Four of these parts hold up the top of a tray-carrying robot. They stand on its electronics deck and carry a plate on which everything above is bolted.

What it meets:
- the deck, where an M8 stud stands 18 mm up through a 9 mm hole at each corner of a 156 × 176 mm rectangle;
- the upper plate, 5 mm steel with 9 mm holes, its underside 196 mm above the deck, screwed down from above with M8 × 20;
- a circuit board, 4 to 5.6 mm above the deck, whose edge passes 10 mm from one post's axis.

Loads on each: 110 N of weight. When somebody pushes at the top of the robot, add 320 N of pull or thrust and 25 N sideways. The plate must lie level. It must be possible to hold the part still while its screw is tightened.

Number: 4,000 a year.

Hexagon bar gives a spanner its grip with no extra work. At 17 mm across flats its corners reach 9.8 mm from the axis, 0.2 mm short of the board. It leaves 4.5 mm of wall round an M8 thread and a broad seat round the plate's 9 mm hole.

That 0.2 mm is too little for a hexagonal end: the stud has 0.5 mm of play in the deck's hole, so a corner can strike the board while the post is screwed down. Both ends are therefore turned round to 16.8 mm diameter over 10 mm, just under the flats, so that the cut goes all the way round. That leaves 4.4 mm of wall round the thread there, and 1.6 mm beside the board, or 1.1 mm with the stud's play used up.

Strength isn't the issue: 25 N at 196 mm bends the threaded section, where it is turned round, with about 11 MPa.

Both ends are tapped 21 mm deep. That takes the 18 mm of stud below with room to spare, and the 15 mm of screw that come through the plate above. Having both ends alike means that the post can't be fitted upside down.

The bar is sawn, faced to 196 mm, turned round at both ends and tapped. With two deep threads in each of 4,000 pieces, free-cutting steel is worth choosing.

The part in build123d (millimetres):

```python
"""Upper post."""

import math
from build123d import *

WALL = 3
SKIRT_TOP = 395
STANDOFF_H = 8
DECK_Z = 184
DECK_T = 4
POST_AF = 17
POST_END_D = 16.8  # both ends are turned round, so that no corner strikes the circuit board
POST_END_L = 10
POST_THREAD = 21
POST_DRILLED = 26
UP = (0, 0, 1)
DOWN = (0, 0, -1)


def tan(degrees):
    return math.tan(math.radians(degrees))


def at(point, axis=UP, across=None):
    """A place with its z along the axis."""
    return Plane(origin=point, z_dir=axis, x_dir=across).location


DECK_TOP = DECK_Z + DECK_T
WAIST_Z = SKIRT_TOP - WALL - STANDOFF_H  # underside of the upper plate, above the floor
UPPER_POST_L = WAIST_Z - DECK_TOP


def lathed(*profile):
    """The solid of revolution of a half section of (radius, z)."""
    with BuildPart() as body:
        with BuildSketch(Plane.XZ):
            Polygon(*profile, align=None)
        revolve(axis=Axis.Z)
    return body.part


def tapped(d, pitch, thread, depth):
    """The room of a blind tapped hole from z = 0 upward, with the drill's point."""
    core = (d - pitch) / 2
    return lathed((0, 0), (d / 2, 0), (d / 2, thread), (core, thread), (core, depth), (0, depth + core / tan(59)))


length = UPPER_POST_L

with BuildPart() as bar:
    with BuildSketch():
        RegularPolygon(POST_AF / 2, 6, major_radius=False)
    extrude(amount=length)
    turned = lathed((POST_END_D / 2, 0), (POST_AF, 0), (POST_AF, POST_END_L), (POST_END_D / 2, POST_END_L))  # what the lathe takes off an end
    add([turned.moved(place) for place in (at((0, 0, 0)), at((0, 0, length), DOWN))], mode=Mode.SUBTRACT)
    add([tapped(8, 1.25, POST_THREAD, POST_DRILLED).moved(place) for place in (at((0, 0, 0)), at((0, 0, length), DOWN))], mode=Mode.SUBTRACT)

result = bar.part
```
